The outer end of each carbon arm tube sits in a motor pod's clamp, and I don't want the tube crushed there. Please design something to back it up from inside.

The tube is 50 mm outside and 47 mm inside. Measured inward from its end, the clamp covers 14 to 67 mm and is closed by four M5 screws. A 5.1 mm radial hole for the pod's locating screw goes through one side of the tube at 40.5 mm. The pod's 50.1 mm bore has to slide over the end. Two 7 mm leads, a 3.5 mm lead and an 8 mm hose pass through, so keep at least 40 mm open. Motor thrust puts 71 N m into the clamp. It works outdoors in pesticide mist. We need 480 a year.

The clamp squeezes a carbon wall only 1.5 mm thick, so the job is to double that wall over the whole grip. I turn a sleeve from 6061 with another 1.5 mm of wall. It is 46.8 mm outside, which leaves 0.1 mm all round for adhesive in the 47 mm tube, and its 43.8 mm bore clears the leads and hose.

It reaches 70 mm into the tube, 3 mm past the far edge of the clamp, so the tube is backed along the full grip. A lip 1.5 mm thick stops it at the tube's end and sets its depth while the adhesive cures. The lip is 49 mm across, smaller than the tube, so the pod still slides over it.

One 5.1 mm hole, 40.5 mm from the tube's end, lines up with the locating screw. The inner end is chamfered to lead it in. It is anodised against the spray.

The part in CadQuery (millimetres):

```python
"""Tube liner."""

import cadquery as cq

LEAD_IN = 0.5
ROTOR_R = 1575
FOLD_R = 350
TUBE_D, TUBE_WALL, TUBE_LENGTH = 50, 1.5, 1120  # roll-wrapped carbon, ground outside
LINER_WALL, LINER_LENGTH, LINER_LIP = 1.5, 70, 1.5  # a bonded liner bears the pod's clamp
FLANGE_T = 14
BOND_GAP = 0.1
BLOCK_X = (-158, -105)
CLAMP_X = sum(BLOCK_X) / 2

TUBE_START = FOLD_R + FLANGE_T
LOCATING_AT = ROTOR_R + CLAMP_X - TUBE_START
LINER_D = TUBE_D - 2 * TUBE_WALL - 2 * BOND_GAP


def liner_profile():
    """z = 0 is the tube's end."""
    r, lip = LINER_D / 2, TUBE_D / 2 - LEAD_IN
    return [(r - LEAD_IN, -LINER_LENGTH), (r, LEAD_IN - LINER_LENGTH), (r, 0), (lip, 0), (lip, LINER_LIP)]


bore = LINER_D / 2 - LINER_WALL
liner = (
    cq.Workplane("XZ")
    .polyline([(bore, -LINER_LENGTH), *liner_profile(), (bore, LINER_LIP)])
    .close()
    .revolve(360, (0, 0, 0), (0, 1, 0))
)
locating_hole = (
    cq.Workplane("YZ", origin=(LINER_D / 2, 0, LOCATING_AT - TUBE_LENGTH))
    .circle(5.1 / 2)
    .extrude(-3 * LINER_WALL)
)

result = liner.cut(locating_hole)
```
